Each slot of a servo motor's stator needs insulation between its copper wires and the steel, on a supply of 325 V DC. The steel stack is 40 mm long. Measured from the motor's axis, a slot runs from 13.5 to 19.4 mm; it is 2.5 mm wide at the inner end and 4.6 mm at the outer, with 0.6 mm corner radii, and it opens toward the axis. It must still take 73 turns of 0.355 mm wire and a separate closing strip. The winding may reach 145 °C and is varnished afterwards. With 18 slots in a motor, 27,000 are used a year.

Film takes the least room from the copper. I use 0.2 mm PET faced with aramid, which suits class F temperatures, cut to size and folded warm into a U that follows the slot's sides and outer end. The open side faces the axis, where the wires go in.

With the closing strip in place about 16 mm² of slot remains. The 73 wires hold 7.2 mm² of copper, a fill of 44%, which can still be wound by hand.

Steel edges at the ends of the stack are where a wire would first touch. The liner is therefore 45 mm long and stands 2.5 mm past each end, which gives that much creepage from wire to iron. Varnish fixes it, so it needs no folded cuffs or tabs.

The model, in build123d:

```python
"""Slot liner."""

from math import cos, radians, tan
from build123d import *

SHEET_T = 0.5
SHEETS = 80
STACK_L = SHEETS * SHEET_T
SLOTS, TOOTH_W = 18, 2.2
SLOT_START = 13.5
SLOT_END = 19.4
SLOT_R = 0.6
FILM_T, CUFF = 0.2, 2.5
SLOT_LEAN = 180 / SLOTS


def slot_half_width(u, inset=0):
    """Half the width of the slot on +x, at u from the axis; the teeth are parallel."""
    return u * tan(radians(SLOT_LEAN)) - (TOOTH_W / 2 + inset) / cos(radians(SLOT_LEAN))


def slot_section(start, inset=0):
    """The slot from start outward, less inset on both sides and at the outer end."""
    end = SLOT_END - inset
    near, far = slot_half_width(start, inset), slot_half_width(end, inset)
    with BuildSketch() as section:
        Polygon((start, -near), (end, -far), (end, far), (start, near), align=None)
        fillet(section.vertices().group_by(Axis.X)[-1], SLOT_R - inset)
    return section.sketch


LINER_L = STACK_L + 2 * CUFF

with BuildPart() as liner:
    with BuildSketch():
        add(slot_section(SLOT_START))
        add(slot_section(SLOT_START - 1, FILM_T), mode=Mode.SUBTRACT)
    extrude(amount=LINER_L)

result = liner.part
```
